Red LED digits sit in an opening at the front of a black plastic bezel. Unlit segments must disappear, and lit ones must read clearly from 2 m.

Datum: centre of the bezel's flat front flange.

- The flange is 76.9 mm wide and lies between two rails 31 mm apart, which stand 2.2 mm high. Its left and right ends are open.
- Openings in the flange to be covered, so that no air passes: 39.1 x 20.5 mm in the centre, and one at each end from x 32.9 to 37.1, y -10.2 to 11.2.
- The digits' face lies 1.6 mm behind the flange's front.
- Nothing may stand above the rails, and no fixing may show.
- Wiped and touched by hand; air up to 50 °C.
- Quantity: 3,000 a year.

The part is a colour filter and an air cover in one. Dark red polycarbonate passes the digits' light and absorbs most other colours, so the unlit segments fade into the dark. It also takes 50 °C and a finger's push.

A flat sheet 1 mm thick sits 1.2 mm below the rails' tops, which keep knocks off its long edges. It is bought with a clear adhesive and liner on its back, so no fixing shows and the adhesive does not cloud the view.

The outline is 76.4 x 30.6 mm. That leaves 0.2 mm of play at each rail and keeps the ends just inside the flange. It also overlaps the outer edges of the end openings by 1.1 mm, which is a narrow strip for the adhesive, so the sheet must be placed with care.

One thickness, no holes and 1 mm corner radii let a steel-rule die cut it in one stroke.

The model, in CadQuery:

```python
"""Window. A red filter with a clear adhesive back, laid on the flange between the rails."""

import cadquery as cq

FIT = 0.3  # a side
BEZEL_W = 77.0
BEZEL_H = 36.0
RAIL = 2.5
WINDOW_T, WINDOW_R, WINDOW_PLAY = 1.0, 1.0, 0.2
WINDOW_W, WINDOW_H = BEZEL_W - 2 * FIT, BEZEL_H - 2 * (RAIL + WINDOW_PLAY)

window = (
    cq.Workplane("XY")
    .rect(WINDOW_W, WINDOW_H)
    .extrude(WINDOW_T)
    .edges("|Z")
    .fillet(WINDOW_R)
)

result = window
```
